This panel closes the front of a tracked robot below its deck, keeps mud out and takes the first knock if the robot, 320 kg at 0.75 m/s, runs into something low. Heights are from the ground and depths from the inner face of the deck's steel front rim, to which the panel is welded: the rim's lower edge is at 340 mm and the deck's underside at 377 mm; the hull's two side plates, 4 mm thick and 240 mm out from the middle, end 25 mm back, between heights of 164 and 190 mm. The tracks fill the space from 250 to 400 mm out on each side and come within 19 mm of the rim's inner face, and the panel must stay 150 mm off the ground.

A knock carries about 90 J, which thin sheet hung from a rim can't take alone. So the lower edge is bent twice into a channel, 24 mm deep with an 18 mm lip. Its back stands 1 mm ahead of the hull's side plates. When something hits the panel low down, the channel closes that gap and pushes on the hull, not on the deck's rim. The sheet may dent, and it is painted steel that can be beaten out.

The channel is 486 mm wide. That covers both side plates and stays 7 mm inside each track. Above it the panel flares to 814 mm, to screen the tracks' front; being only 1.5 mm thick there, it stays clear of them.

The top 30 mm lap behind the rim for the stitch welds. The lower edge is at 166 mm. Laser-cut DC01 with two bends needs no tooling of its own.

CAD program (CadQuery, mm):

```python
"""Apron."""

import cadquery as cq

SKIN = 1.5
DECK_Z = 380
RIM = 40
APRON_TOP = 814
APRON_BOTTOM = 486
HEM_Z = 166  # lower edge
LAP = 30
BUMPER, BUMPER_LIP = 24, 18  # an apron's hem is a channel, which passes a knock on to the hull's sides

top = APRON_TOP
bottom = APRON_BOTTOM
radius = 2 * SKIN
inner = radius - SKIN

shoulder, toe = DECK_Z - RIM, HEM_Z + 4 * SKIN

hem = (
    cq.Workplane("YZ")
    .moveTo(0, toe)
    .lineTo(0, HEM_Z + radius)
    .tangentArcPoint((radius, -radius))
    .lineTo(BUMPER - radius, HEM_Z)
    .tangentArcPoint((radius, radius))
    .lineTo(BUMPER, HEM_Z + BUMPER_LIP)
    .lineTo(BUMPER - SKIN, HEM_Z + BUMPER_LIP)
    .lineTo(BUMPER - SKIN, HEM_Z + radius)
    .tangentArcPoint((-inner, -inner))
    .lineTo(radius, HEM_Z + SKIN)
    .tangentArcPoint((-inner, inner))
    .lineTo(SKIN, toe)
    .close()
    .extrude(bottom / 2, both=True)
)

panel = (
    cq.Workplane("XZ")
    .polyline([
        (-bottom / 2, toe),
        (bottom / 2, toe),
        (top / 2, shoulder),
        (top / 2, shoulder + LAP),
        (-top / 2, shoulder + LAP),
        (-top / 2, shoulder),
    ])
    .close()
    .extrude(-SKIN)
    .union(hem)
)

result = panel
```
